When a fruit press's screw is wound up, something must lift the plate with it, yet let go by hand for washing. That is this part's only job: pressing thrust never reaches it.

Datum: the screw's axis, at the mid-height of two slots across a steel bell.
- Bell: 35 mm outside, 30 mm bore.
- Slots: 2.8 mm high, open to the outside, with flat inner walls 18.5 mm apart, parallel.
- The plate's hub inside the bell: a 16 mm neck under a 24.5 mm head. The head must hang on this part.
- Below lies the hub's flange, 54 mm across, 5.4 mm under the datum, which may tilt up 2.3 mm at its edge.

Plate and hub weigh about 1.2 kg, and sticky pulp adds some pull. No tools, wet fingers, and it must not drop out as it turns. Yearly: 10,000.

A hairpin of spring wire does it in one piece: two legs slide through the slots under the head, one on each side of the neck. The wire is 2.5 mm stainless spring steel 301, which fits the 2.8 mm slots and keeps its spring when wet. The legs are 18.5 mm apart inside, so each reaches nearly 3 mm under the head's edge and leaves 1.25 mm to the neck.

Just past the bell each leg kinks inward by 1.3 mm and catches behind it. The tips then flare outward, so that the clip opens by itself when pushed on. The kinks have a 5 mm bend radius on the wire's centre, which is 1.5 wire diameters inside.

The round bow stands about 10 mm out from the bell, with a gap of nearly 8 mm for a fingertip to hook into. It also passes above the tilted flange. The clip is bent from wire, then tumbled to smooth the cut ends.

The part in CadQuery (millimetres):

```python
"""Retaining clip. A hairpin that only lifts the plate. Its kinks catch behind the bell, and a finger pulls it out by the bow."""

import math

import cadquery as cq

CLIP_WIRE, CLIP_W, CLIP_BACK, CLIP_LEG, CLIP_BEND, CLIP_KINK, CLIP_TIP = 2.5, 21, 16, 31, 5, 30, 5

bow_r = CLIP_W / 2
bow_mid = bow_r * math.sqrt(0.5)
kink_x = CLIP_BEND * math.sin(math.radians(CLIP_KINK))
kink_y = CLIP_BEND * (1 - math.cos(math.radians(CLIP_KINK)))

path = (
    cq.Workplane("XY")
    .moveTo(-CLIP_BACK - bow_r, 0)
    .threePointArc((-CLIP_BACK - bow_mid, -bow_mid), (-CLIP_BACK, -bow_r))  # bow
    .hLine(CLIP_LEG)  # leg
    .tangentArcPoint((kink_x, kink_y))  # kink
    .tangentArcPoint((2 * kink_x, 0))  # flare
    .polarLine(CLIP_TIP, -CLIP_KINK)
)

clip = (
    cq.Workplane("XZ", origin=(-CLIP_BACK - bow_r, 0, 0))
    .circle(CLIP_WIRE / 2)
    .sweep(path)
    .mirror("XZ", union=True)
)

result = clip
```
